- Closes the fluid reservoir of a motorcycle's hand brake, in plain view of the rider.
- Datum: middle of the reservoir's rim; mm.
- Rim: 41 × 63 outside, corners R 5, flat.
- Two M4 countersunk screws, 12 long, into the rim's bosses at y ±26.
- Under the lid: a rubber gasket, 38 × 60 × 2, to be squeezed by 0.4 whatever the screws' torque. On it lies a 1.5 thick plate of the same outline with a 2 mm vent hole in its middle.
- Gasket and plate have notches 8 wide, from y ±22 outward, round both screws.
- Air must reach the plate's vent hole; rain should not.
- Outdoors, road salt, brake fluid spills; −40 to 80 °C. Bright metal look.
- 20,000 a year.

The squeeze must not depend on the screws, so metal meets metal. The recess is 2 − 0.4 + 1.5 = 3.1 mm deep. The skirt and a solid 7 mm pad at each screw seat on the rim. The pads carry the screws' pull straight down, so the lid isn't bent.

The outside is 43 × 65 mm and overhangs the rim by 1 mm a side. At 5.7 mm high, the roof is 2.6 mm thick over the recess, and 6.3 mm of each screw is left for the thread.

Air enters by a small notch under the skirt's edge. It follows a 0.6 mm deep groove in the roof to a pocket over the plate's hole, so rain would have to climb the skirt to get in.

Thin, even walls and this number suit pressure die casting in A380, with 4° of draft. The alloy contains copper, so the polished lid gets a clear powder coat. Underside and countersinks are masked to keep the squeeze and the vent true.

The part in FreeCAD (millimetres):

```python
"""Lid."""

import math

import FreeCAD as App
import Part
from FreeCAD import Vector

RES_W = 41
RES_R = 5
RES_L = 63
LID_SCREW_Y = 26
LID_W, LID_L, LID_H, LID_R, VENT, VENT_X = RES_W + 2, RES_L + 2, 5.7, RES_R + 1, 2, 5
SEAL_W, SEAL_L, SEAL_R, SEAL_T, SQUEEZE, PLATE_T = RES_W - 3, RES_L - 3, 3.5, 2, 0.4, 1.5
LID_HOLE, LID_SINK, LID_PAD = 4.5, 9, 7  # for ISO 10642 M4; the pads carry the screws' pull down to the body
LID_RECESS = SEAL_T - SQUEEZE + PLATE_T
LID_HOLES = [(0, side * LID_SCREW_Y) for side in (1, -1)]
DRAFT = math.tan(math.radians(4))


def outline(arcs, z):
    """A closed wire of arcs (x, y, radius, start, end), joined by lines; radius 0 is a sharp corner."""
    runs = []
    for x, y, r, start, end in arcs:
        angles = [math.radians(a) for a in (start, (start + end) / 2, end)]
        runs.append([Vector(x + r * math.cos(a), y + r * math.sin(a), z) for a in angles])
    edges = []
    for (first, middle, last), following in zip(runs, runs[1:] + runs[:1]):
        if first.distanceToPoint(last) > 1e-6:
            edges.append(Part.Arc(first, middle, last).toShape())
        if last.distanceToPoint(following[0]) > 1e-6:
            edges.append(Part.LineSegment(last, following[0]).toShape())
    return Part.Wire(edges)


def top_edges(shape, z):
    """The edges that lie at height z."""
    return [e for e in shape.Edges if all(abs(v.Z - z) < 1e-5 for v in e.Vertexes)]


def lid_outline(grow=0, z=0):
    """The outline of the lid."""
    x, y, r = LID_W / 2 - LID_R, LID_L / 2 - LID_R, LID_R + grow
    return outline([(x, y, r, 0, 90), (-x, y, r, 90, 180), (-x, -y, r, 180, 270), (x, -y, r, 270, 360)], z)


def seal_outline(grow=0, z=0):
    """The outline of plate and gasket, notched round the lid's pads."""
    corner_x, corner_y = SEAL_W / 2 - SEAL_R, SEAL_L / 2 - SEAL_R
    notch_r = (LID_PAD + 1) / 2
    half = [
        (corner_x, corner_y, SEAL_R + grow, 0, 90),
        (notch_r + 1, SEAL_L / 2 - 1, 1 + grow, 90, 180),
        (0, LID_SCREW_Y, notch_r - grow, 0, -180),
        (-notch_r - 1, SEAL_L / 2 - 1, 1 + grow, 0, 90),
        (-corner_x, corner_y, SEAL_R + grow, 90, 180),
    ]
    other_half = [(-x, -y, r, start + 180, end + 180) for x, y, r, start, end in half]
    return outline(half + other_half, z)


GROOVE_X1, GROOVE_X2 = VENT_X - (VENT + 0.6) / 2, VENT_X + (VENT + 0.6) / 2
GROOVE_Y1, GROOVE_Y2 = -SEAL_L / 2 - 1.2, 1.2


def channel_outline(z):
    """The straight part of the groove at height z."""
    inset = z * DRAFT
    x1, x2 = GROOVE_X1 + inset, GROOVE_X2 - inset
    y1, y2 = GROOVE_Y1 + inset, GROOVE_Y2 - inset
    return outline([(x, y, 0, 0, 0) for x, y in ((x1, y1), (x2, y1), (x2, y2), (x1, y2))], z)


def groove_outline(z):
    """The straight part and the round middle of the groove at height z, rounded where they meet."""
    inset = z * DRAFT
    r = VENT_X + VENT
    a1, a2 = [-math.degrees(math.acos(x / r)) for x in (GROOVE_X1, GROOVE_X2)]
    meet_y1, meet_y2 = [-math.sqrt(r**2 - x**2) for x in (GROOVE_X1, GROOVE_X2)]
    return outline(
        [
            (0, 0, r - inset, a2, a1 + 360),
            (GROOVE_X1, meet_y1, inset, a1 + 180, 0),
            (GROOVE_X1 + inset, GROOVE_Y1 + inset, 0, 0, 0),
            (GROOVE_X2 - inset, GROOVE_Y1 + inset, 0, 0, 0),
            (GROOVE_X2, meet_y2, inset, 180, a2 + 180),
        ],
        z,
    )


def lid_recess():
    """The room in the lid for plate and gasket, with the vent's notch and groove."""
    room = Part.makeLoft(
        [seal_outline(0.5), seal_outline(0.5 - LID_RECESS * DRAFT, LID_RECESS)], True, True
    )
    room = room.makeFillet(0.5, top_edges(room, LID_RECESS))
    vent = Part.makeCylinder(VENT / 2, 6, Vector(VENT_X, -LID_L / 2 - 3, 0), Vector(0, 1, 0))
    # up the skirt and along the roof to the middle
    skirt_groove = Part.makeLoft([channel_outline(0), channel_outline(LID_RECESS)], True, True)
    roof_groove = Part.makeLoft([groove_outline(LID_RECESS), groove_outline(LID_RECESS + 0.6)], True, True)
    return room.multiFuse([vent, skirt_groove, roof_groove]).removeSplitter()


lid = Part.makeLoft([lid_outline(), lid_outline(-LID_H * DRAFT, LID_H)], True, True)
lid = lid.makeFillet(1.5, top_edges(lid, LID_H))
lid = lid.cut(lid_recess())
for x, y in LID_HOLES:
    hole = Part.makeCylinder(LID_HOLE / 2, LID_H, Vector(x, y, 0))
    sink = Part.makeCone(LID_SINK / 2, 0, LID_SINK / 2, Vector(x, y, LID_H), Vector(0, 0, -1))
    lid = lid.cut(hole.fuse(sink))

result = lid.removeSplitter()
Part.show(result)
```
